An adapter is wanted between a robot's tool flange and a hollow vacuum head that lifts 7 kg, 400 pieces a year. The flange, whose face is zero, has a 31.5 recess 6.5 deep, four M6 threads on a 50 circle at 45° and on, and a 6 mm pin at 90° on that circle, standing out by 6. The head has a 96 bore, 13.5 deep, is 116 across, and sits 10 above the flange; three M4 screws come in through its side at 15.5 above zero, at 30°, 150° and 270°. The adapter closes the head's room, which is held at 0.8 bar below the air, so it must not leak there.

The load is small, so the plate is aluminium 6061-T6, turned and then drilled and slotted on the mill.

A pilot 31.46 across and 5 long centres it in the flange. The pin would fight that pilot in a round hole, so it lies in a radial slot 6.04 wide and 7 deep, and only sets the angle.

The body is 114 across and 10 thick, which puts the head at its height. A spigot 95.96 across and 13 high fills the head's bore. Near its top a groove with a 93.7 root squeezes a 1.5 O-ring to 1.15. As the head is pushed on, its three screw holes slide over that ring, and a sharp edge would nick it and let air in. So the head's designer is asked to break the holes' edges in its bore by 0.5, which is more than the 0.35 that the ring is squeezed, and the ring is greased before the head goes on. A 4.5 hole is then 5.5 across in the bore and reaches to 18.25 above zero, short of the groove, which begins at 19.2.

The four M6 screws pass from the vacuum side to the air side. Their counterbores are 10 deep, which leaves room for a 1 mm sealing washer under each head. The side screws' M4 threads are blind and end 9 short of those counterbores.

The model, in build123d:

```python
"""Tool plate. Its pilot centres it. The ISO 9409 pin lies in a radial slot, and only clocks it.

Heights count from a datum in the robot's last joint, J6: the flange's face lies at z = 83, and z runs toward the head."""

import math
from collections import namedtuple
from dataclasses import dataclass, replace
from build123d import *

WRIST_LENGTH = 200
J6_SEAM = 156
JOINT_GAP = 1.5
LEAD_IN = 0.5
SLIP = 0.04  # pilots and spigots, off the shaft
SHIM = 0.2  # friction shim on each sensor's hub, and on each edge of a flex plate
PITCH = {2.5: 0.45, 3: 0.5, 4: 0.7, 5: 0.8, 6: 1, 8: 1.25, 10: 1.5, 12: 1.75, 16: 2}
CLEARANCE = {2.5: 2.9, 3: 3.4, 4: 4.5, 5: 5.5, 6: 6.6, 8: 9, 10: 11}
COUNTERBORE = {3: 6.5, 4: 8, 5: 9.5, 6: 11, 8: 14.5, 10: 17.5}
WASHER = {5: (5.3, 10, 1), 8: (8.4, 16, 1.6), 10: (10.5, 20, 2)}  # ISO 7089, 300 HV: bore, outside, thickness
SCREW_LENGTHS = (4, 5, 6, 8, 10, 12, 16, *range(20, 70, 5), *range(70, 120, 10))
BRACKET_SHEET = 2.28
SEALING_WASHER = 1
HUB_SPIGOT = 6
HUB_PILOT = 3
FLANGE_CIRCLE = 50
FLANGE_PILOT = 31.5
FLANGE_PIN = 6
TOOL_PILOT = 5
TOOL_PLATE_D, TOOL_PLATE, TOOL_SPIGOT_D, TOOL_SPIGOT = 114, 10, 96, 13
PIN_SLOT = (1, FLANGE_PIN + SLIP, 7)  # in the tool plate, along the radius: between its centres, width, depth
BELL_D = 116
SENSOR_BOARD_HOLES = [(-16.5, 7.5), (16.5, 7.5)]
SPACER = 3
BOARD_THICKNESS = 1.6
BRACKET_PITCH = 13
PLUG = (6, 18, 24)
PLUG_ANGLE = 225
ENCODER_ANGLE = 135
LUG_SHEET = 0.8
HERE, OVER = Location(), Rot(180, 0, 0)
Holes = namedtuple("Holes", "what kind d depth places fine", defaults=[0])  # each goes down from its place; fine: the pitch of a fine thread


def circle_of(across, angles, z=0):
    """Places on a bolt circle."""
    return [Rot(0, 0, a) * Pos(across / 2, 0, z) for a in angles]


def around(radius, angles, z):
    """Places on a cylinder, looking outward."""
    return [Rot(0, 0, a) * Pos(radius, 0, z) * Rot(0, 90, 0) for a in angles]


def spaced(count, first=0):
    return [first + 360 * k / count for k in range(count)]


@dataclass
class Screws:
    """A set of like screws. Their spots lie in the face that is tapped, z toward the heads.

    Cap screws are of grade 12.9. Threads are set with a medium locker, which also seals the holes that are tapped through a wall."""

    what: str
    d: float
    spots: list
    grip: float  # with the washer
    hold: float = 1.5  # least thread in use, in diameters
    standard: str = "ISO4762"
    washers: bool = False

    @property
    def length(self):
        return next(n for n in SCREW_LENGTHS if n >= self.grip + self.hold * self.d)

    @property
    def piece(self):
        return f"{ {'ISO4762': 'Screw', 'ISO7380': 'Button screw', 'ISO10642': 'Sunk screw', 'DIN923': 'Shoulder screw'}[self.standard]} M{self.d}x{self.length}"

    def heads(self, at=HERE):
        return [at * s * Pos(0, 0, self.grip) for s in self.spots]

    def tapped(self, through=0):
        depth = through or math.ceil(self.length - self.grip + 1.5 * PITCH[self.d] + 0.3)
        return Holes(self.what, "tap through" if through else "tap", self.d, depth, self.spots)

    def passing(self, thickness=None):
        thickness = thickness or self.grip
        return Holes(self.what, "drill", CLEARANCE[self.d], thickness, [s * Pos(0, 0, thickness) for s in self.spots])

    def sunk(self, thickness):
        clear = self.passing(thickness)
        if self.standard == "ISO10642":
            return [clear._replace(kind="countersink", d=self.d, places=self.heads(), depth=self.grip + 0.5)]
        across, deeper = (WASHER[self.d][1] + 1, WASHER[self.d][2]) if self.washers else (COUNTERBORE[self.d], 0)
        return [clear, clear._replace(kind="counterbore", d=across, depth=thickness - self.grip + deeper)]


def drill(*sets):
    """Cuts sets of holes in the part that is being built. Threads are plain, at the major diameter."""
    for h in sets:
        r, top = h.d / 2, 1
        if h.kind == "tap":
            core, foot = r - PITCH[h.d] / 2, h.depth + 3 * PITCH[h.d]
            side = [(r, top), (r, -h.depth), (core, -h.depth), (core, -foot)]
        elif h.kind == "countersink":
            rim, core = 1.12 * h.d + 0.1, CLEARANCE[h.d] / 2
            side = [(rim + top, top), (core, core - rim), (core, -h.depth)]
        else:
            side = [(r, top), (r, -h.depth - {"ream": 1, "counterbore": 0}.get(h.kind, 0.4))]
        tool = barrel([(0, top), *side, (0, side[-1][1])])
        add([tool.moved(p) for p in h.places], mode=Mode.SUBTRACT)


class R(float):
    """As a corner's third number: a radius. A plain number there is a chamfer."""


def broken(corners):
    """For each corner of a closed outline: where it starts, its middle if it is round, and where it ends."""
    out = []
    for before, here, after in zip(corners[-1:] + corners[:-1], corners, corners[1:] + corners[:1]):
        p = Vector(*here[:2])
        if len(here) == 2:
            out.append((p, None, p))
            continue
        u, v = ((Vector(*q[:2]) - p).normalized() for q in (before, after))
        half, size = math.radians(u.get_angle(v)) / 2, here[2]
        if isinstance(size, R):
            out.append((p + u * (size / math.tan(half)), p + (u + v).normalized() * (size / math.sin(half) - size), p + v * (size / math.tan(half))))
        else:
            out.append((p + u * size, None, p + v * size))
    return out


def outline(corners, plane=Plane.XZ):
    """The face within corners (radius, z)."""
    edges, parts = [], broken(list(corners))
    for (start, middle, end), (onward, _, _) in zip(parts, parts[1:] + parts[:1]):
        if middle is not None:
            edges.append(Edge.make_three_point_arc(*map(plane.from_local_coords, (start, middle, end))))
        elif (end - start).length > 1e-6:
            edges.append(Edge.make_line(*map(plane.from_local_coords, (start, end))))
        if (onward - end).length > 1e-6:
            edges.append(Edge.make_line(*map(plane.from_local_coords, (end, onward))))
    return Face(Wire(edges))


def barrel(corners, at=HERE):
    return Solid.revolve(outline(corners), 360, Axis.Z).moved(at)


def rim_groove(groove):
    """The section of an O-ring's groove in a rim."""
    middle, width, root = groove
    return outline([(r, middle + s * width / 2) for r, s in ((root / 2, -1), (root, -1), (root, 1), (root / 2, 1))])


Bearing = namedtuple("Bearing", "name bore across width")


def bond_screw(place):
    return Screws("bond", 4, [place], LUG_SHEET, 1.3, "ISO7380")


@dataclass(eq=False)
class Motor:
    """A frameless servo motor with its shaft, brake and encoder. Joints of like size share all of it.

    Housing, end shield, brake, encoder and rear cap each stand in a pilot of the one before, and all come off with their screws."""

    name: str
    rating: str
    stator_d: float
    stator_bore: float
    stack: float
    winding: float
    body_d: float
    front: Bearing
    rear: Bearing
    tail: Bearing  # of the cable tube
    seal: tuple  # shaft seal: land, outside, width
    bore: float
    tube_bore: float
    shield: float
    brake: tuple  # outside, length, disc, N m
    brake_circle: float
    lead: float  # of the stator
    screws: tuple  # end shield, brake, wave generator
    shaft_end: float
    output_face: float
    bracket: tuple  # radius of the tab, of the screws

    def __post_init__(self):
        self.stack_front = -self.winding - 2
        self.stack_rear = self.stack_front - self.stack
        self.shield_spigot = 3
        self.housing_end = self.stack_rear - self.winding - 2 - self.shield_spigot
        self.rear_seat = self.housing_end + self.shield_spigot - self.rear.width
        self.shield_back = self.housing_end - self.shield
        self.shield_rim = self.shield_back - 1.5
        self.brake_back = self.shield_back - self.brake[1]
        self.encoder_back = self.brake_back - 7
        self.cap_floor = self.encoder_back - 5
        self.tail_seat = self.cap_floor - self.tail.width
        self.back = self.tail_seat - 2
        self.pilot_d = self.body_d + 1
        self.seal_seat = self.front.width + 1.5
        self.nose = self.seal_seat + self.seal[2] + 1
        self.magnet_seat = self.front.bore + 1
        self.flats = self.rear.bore - 3
        self.code_d, self.rear_pilot, self.rear_r = self.flats + 11, self.flats + 17, self.brake[0] / 2
        self.cap_flat = self.rear_pilot / 2 + 5.5
        self.tube_d, self.tube_end = self.tail.bore, self.output_face + round(self.tail.bore / 4)
        self.spigot_d = round(self.tube_bore + 6)
        self.wave_recess = self.seal[0] + 2
        self.shield_screws = Screws("end shield", self.screws[0], [p * OVER for p in circle_of((self.stator_d + self.body_d) / 2, spaced(6, 30), self.housing_end)], self.housing_end - self.shield_rim)
        self.brake_screws = Screws("brake", self.screws[1], [p * OVER for p in circle_of(self.brake_circle, (45, 135, 270), self.shield_back)], self.shield_back - self.back, 1.3)
        self.wave_screws = Screws("wave generator", self.screws[2], circle_of((self.seal[0] + self.bore) / 2, spaced(6), self.shaft_end), 4, 1.2)
        self.bracket_screws = Screws("harness bracket", 3, [Pos(self.bracket[1], s * BRACKET_PITCH / 2) for s in (-1, 1)], BRACKET_SHEET, 1.2)
        self.back_frame = Rot(0, 0, 90) * Pos(0, 0, self.back) * OVER
        self.key_at = around(self.body_d / 2, [0], self.stack_front - self.stack / 2)[0]
        # Each ring's set screw is reached from the side before the next piece goes on.
        self.code_screws = [Holes("code ring", "tap through", 2.5, (self.code_d - bore) / 2, around(self.code_d / 2, [0], z))
                            for bore, z in ((self.flats, self.brake_back - 3), (self.tube_d, self.encoder_back - 2.6))]
        beside = self.rear_r + PLUG[0] / 2
        self.notch_at = circle_of(2 * beside, [PLUG_ANGLE], self.shield_rim)[0]
        self.plug_at = self.notch_at * Pos(0, 0, -9)
        self.bond_screw = bond_screw(self.notch_at * Pos(0, 14) * Rot(0, 0, -90) * OVER)
        self.tab_screw = bond_screw(circle_of(2 * beside + 6, [180], self.shield_rim)[0] * Rot(0, 0, -90) * OVER)
        self.brake_socket = circle_of(2 * beside - 2, [PLUG_ANGLE - round(math.degrees(14 / self.rear_r))], self.brake_back + 8)[0]
        self.encoder_socket = circle_of(2 * beside, [ENCODER_ANGLE], self.brake_back - 3.5)[0]


MINI = Motor("mini", "250 W 0.8 N m 200 V 1.6 A", 64, 44, 22, 5, 76, Bearing("6806", 30, 42, 7), Bearing("6805", 25, 37, 7), Bearing("6703", 17, 23, 4),
             (28, 38, 4), 19, 14, 6, (54, 18, 40, 1.2), 47, 3.5, (3, 3, 2.5), 21, 40, (5.5, 23))


@dataclass(eq=False)
class Support:
    """The sizes of a second bearing, which some of the robot's joints have. The joint behind this plate has none."""

    name: str
    bore: float
    outer: float  # height of the outer ring
    bolts: tuple  # of the inner ring: circle, thread
    grease_seal: tuple  # in the sleeve: outside, width
    plate: float  # thickness of the flex plate
    pressure_ring: float
    spigot_d: float
    neck_r: float
    tip_r: float
    flange: float
    lip: float  # of the clamp
    screw: tuple  # across the clamp's gap: radius, seat, thread
    dowel: float
    band: tuple


@dataclass(eq=False)
class Drive:
    """A hollow strain wave reducer of one catalogue size, with its motor housing and torque sensor."""

    size: int
    motor: Motor
    across: float
    flange: float  # top of the motor housing's flange
    ring: float  # height of the reducer's fixed ring
    fixed_bolts: tuple  # circle, thread
    output_d: float
    output_bolts: tuple
    seal_width: float
    sensor: float
    spoke_width: float  # at the waist
    hub_r: float
    hub_bolts: tuple  # circle, thread, count
    dowel: float
    floor: float  # of the driven piece, or of the hub
    board_y: float
    cord: float  # of the O-rings
    face_rings: tuple  # O-rings in the output face: outside its screws, under the lid
    ways: tuple  # angles at which grease goes in and out
    retained: float  # angle of the first of three screws that hold reducer and motor together
    grams: tuple  # flexspline side, output side, wave generator
    washers: bool = False  # where the hub's screws bear on a casting
    seat: float = 0
    support: Support = None

    def __post_init__(self):
        m, s = self.motor, self.support
        self.face = m.output_face
        self.ring_top, self.hub_face = self.flange + self.ring, self.face + self.sensor
        self.rim = self.seam = self.face - 1
        self.clamped = retained_at = self.ring_top
        self.floor_face = self.hub_face + self.floor
        self.hub_heads = self.floor_face - self.hub_bolts[1] - 0.5
        self.lead_r = max(self.hub_r + 3.5, 28.5)
        if s:
            self.sleeve_top = self.hub_face - 2
            self.clamped, retained_at = self.sleeve_top + s.outer, self.sleeve_top - m.screws[0] - 5
            self.inner_top = self.clamped + 0.5 + HUB_PILOT
            self.plate_top = self.inner_top + s.plate
            self.hub_foot, self.hub_heads = self.plate_top + SHIM, self.plate_top + s.pressure_ring
            self.rim = self.clamped + self.fixed_bolts[1] + 0.5 + self.seal_width
            self.clamp_foot = self.rim + JOINT_GAP + 0.5
            self.split = self.clamp_foot + s.lip + s.flange
            self.shoulder = self.split + s.flange + s.lip + 0.5
            self.seam, self.floor_face = self.shoulder - s.band[1] - JOINT_GAP, self.split + HUB_SPIGOT
            self.land_d = min(self.output_d, 2 * s.neck_r)
            self.hub_pilot, self.lead_r = self.land_d - 6, (self.hub_r - 1 + s.bore / 2) / 2
        self.next_face = self.seam + JOINT_GAP
        self.shim_seat = self.hub_face - SHIM
        self.spline_r = self.size * 1.27
        self.well_d, self.seal_d, self.recess_d = self.across + 1, self.across + 4, self.output_d + 0.3
        self.housing_spigot, self.lid_d = self.output_d - 6, self.output_bolts[0] - self.output_bolts[1] - 2.5
        self.lid_face, self.lid_top, self.spoke_foot = self.face + 1.5, m.tube_end + 1, self.face + 2
        self.rim_r = (self.output_bolts[0] - COUNTERBORE[self.output_bolts[1]]) / 2 - 1.25
        self.spoke_r, self.spoke_length = (self.rim_r + self.hub_r) / 2, self.rim_r - self.hub_r
        self.groove = (self.face + 2 * self.cord + 0.3, {1.5: 2, 2: 2.65}[self.cord], self.output_d - 1.5 * self.cord + 0.25)  # middle, width, root
        self.way_d, self.way_z, self.way_r = 4 if self.size > 25 else 3, (self.seat + self.flange) / 2, round(self.spline_r + 4)
        circle, d = self.fixed_bolts
        self.fixed_screws = Screws("reducer", d, circle_of(circle, spaced(12, 15), self.seat), self.clamped - self.seat)
        self.seat_ring = self.fixed_screws.tapped().depth + 3 * PITCH[d] + d / 2 + 1 - self.seat
        self.clock_at = circle_of(circle, [0], self.seat)[0]
        self.retaining_screws = Screws("retaining", m.screws[0], circle_of(circle, spaced(3, self.retained), self.flange), retained_at - self.flange)
        circle, d = self.output_bolts
        self.output_screws = Screws("reducer output", d, circle_of(circle, spaced(12, 15), self.face), self.sensor - d - 1.5, 1.1)
        circle, d, count = self.hub_bolts
        self.hub_screws = Screws("sensor hub", d, circle_of(circle, spaced(count), self.shim_seat), self.hub_heads - self.shim_seat, 1, washers=self.washers)
        self.dowel_at = circle_of(circle, [180 + 180 / count], self.hub_face)[0]
        self.bond_screw = bond_screw(circle_of(circle + 19, [180 + 180 / count], self.floor_face)[0] * Rot(0, 0, 90))
        self.leads = circle_of(2 * self.lead_r, spaced(2, 150), self.floor_face)
        self.boards = [Rot(0, 0, a) * Pos(0, self.board_y, self.floor_face) for a in spaced(2)]
        self.board_screws = Screws("sensor board", 2.5, [b * Pos(p) for b in self.boards for p in SENSOR_BOARD_HOLES], SPACER + BOARD_THICKNESS, 1.3)


SIZE_20 = Drive(20, MINI, 90, 12, 17, (84, 3), 75, (65, 3), 6, 10, 2.5, 21, (35, 4, 8), 3, 8, 22.5, 1.5, ((70.5, 1), (53.5, 1.5)), (180, 240), 30, (290, 470, 130))
FLANGE_FACE = WRIST_LENGTH - J6_SEAM + SIZE_20.rim  # in J6's frame
TOOL_SCREWS = Screws("ISO 9409 tool", 6, circle_of(FLANGE_CIRCLE, spaced(4, 45), FLANGE_FACE), TOOL_PLATE + TOOL_SPIGOT - 9, 1)
BELL_AT = FLANGE_FACE + TOOL_PLATE
BELL_SCREWS = Screws("bell", 4, around(TOOL_SPIGOT_D / 2, spaced(3, 150), BELL_AT + 5.5), (BELL_D - TOOL_SPIGOT_D) / 2 - 0.3, 1.5, "ISO10642")
TOOL_PIN_AT = Pos(0, FLANGE_CIRCLE / 2, FLANGE_FACE)
TOOL_GROOVE = (BELL_AT + TOOL_SPIGOT - 2.8, 2, TOOL_SPIGOT_D - 2.3)


def tool_plate_profile():
    pilot, spigot, c = (FLANGE_PILOT - SLIP) / 2, (TOOL_SPIGOT_D - SLIP) / 2, LEAD_IN
    return [(0, BELL_AT + TOOL_SPIGOT), (0, FLANGE_FACE - TOOL_PILOT), (pilot, FLANGE_FACE - TOOL_PILOT, c), (pilot, FLANGE_FACE), (TOOL_PLATE_D / 2, FLANGE_FACE, 1),
            (TOOL_PLATE_D / 2, BELL_AT, 1), (spigot, BELL_AT), (spigot, BELL_AT + TOOL_SPIGOT, c)]


def tool_plate_holes():
    under_washers = replace(TOOL_SCREWS, grip=TOOL_SCREWS.grip - SEALING_WASHER)
    return [*under_washers.sunk(TOOL_PLATE + TOOL_SPIGOT), BELL_SCREWS.tapped()]


with BuildPart() as part:
    revolve(outline(tool_plate_profile()), Axis.Z)
    revolve(rim_groove(TOOL_GROOVE), Axis.Z, mode=Mode.SUBTRACT)
    with BuildSketch(TOOL_PIN_AT):
        SlotCenterToCenter(*PIN_SLOT[:2], rotation=90)
    extrude(amount=PIN_SLOT[2], mode=Mode.SUBTRACT)
    drill(*tool_plate_holes())

result = part.part
```
